On a welding positioner the customer bolts the welder's return cable to an M8 stud. The plate that carries this stud also closes the front of a brush channel.

It lies on an insulating block, 54 mm wide. Heights count from the machine's deck, and the block runs from -68 to +36.

- Channel: 25.2 mm wide, centred, open at the top, down to -6. A 25 mm wide brush slides in it.
- The brush's thick lead leaves through the front, centred at +39. It dips to +34 at fitting and rises as the brush wears.
- M4 threads in the block: 20 mm to each side, at -60 and +26.
- Stud: an M8 screw at -58, its head sunk in the block behind the plate.
- Two screws hold the block to the cradle, 19 mm to each side at -24, with 12 mm washers on the block's front. The plate is live and must not touch them, or welding current would also run through the table's bearings and the cradle. The cradle is not wired to earth.

Both cable lugs lie on each other on the stud, so the plate needn't carry the 200 A. It does take the nut's tightening and tugs on the cable. 300 a year, dry workshop.

Since the current passes from lug to lug, the plate can be plain steel: 6 mm S235, laser-cut, drilled and zinc-plated. The stud's nut clamps its head against this plate, so the laminate behind is never squeezed. The lower M4 screws lie almost level with the stud and take the cable's tugs directly.

The outline follows the block, 54 x 104 mm, with three cut-outs.

- Each side has a notch, 18 mm wide, round one of the cradle's screws. It leaves 3 mm of air to the 12 mm washer. A full plate would join the welding circuit to the cradle. The neck between the notches is still 20 mm wide.
- A slot at the top, 16 mm wide, lets the lead out. It reaches down to +23, which is 11 mm below the lead's middle at its lowest. It is narrower than the brush, so 4.5 mm of plate still holds the brush in at each side.

The holes are 4.5 and 9 mm.

CAD program (CadQuery, mm):

```python
"""Terminal plate."""

import cadquery as cq

CLEAR = {3: 3.4, 4: 4.5, 5: 5.5, 6: 6.6, 8: 9, 10: 11}  # ISO 273 clearance holes
HOLDER_W = 54
HOLDER_TOP = 36
HOLDER_END = -68
HOLDER_SCREWS = [(-19, -24), (19, -24)]
TERMINAL_T = 6
STUD_Z = -58
LEAD_SLOT = 16
TERMINAL_SCREWS = [(x, z) for x in (-20, 20) for z in (-60, 26)]

plate = (
    cq.Workplane("XY")
    .center(0, (HOLDER_TOP + HOLDER_END) / 2)
    .rect(HOLDER_W, HOLDER_TOP - HOLDER_END)
    .extrude(TERMINAL_T)
    .edges("|Z")
    .fillet(3)
)

plate = (
    plate.faces(">Z")
    .workplane(origin=(0, 0, 0))
    .pushPoints([(side * HOLDER_W / 2, HOLDER_SCREWS[0][1]) for side in (-1, 1)])
    .slot2D(34, 18)  # clear of the holder's screws
    .cutThruAll()
    .pushPoints([(0, HOLDER_TOP)])
    .slot2D(26, LEAD_SLOT, 90)  # for the brush's lead
    .cutThruAll()
    .pushPoints(TERMINAL_SCREWS)
    .hole(CLEAR[4])
    .pushPoints([(0, STUD_Z)])
    .hole(CLEAR[8])
)

result = plate
```
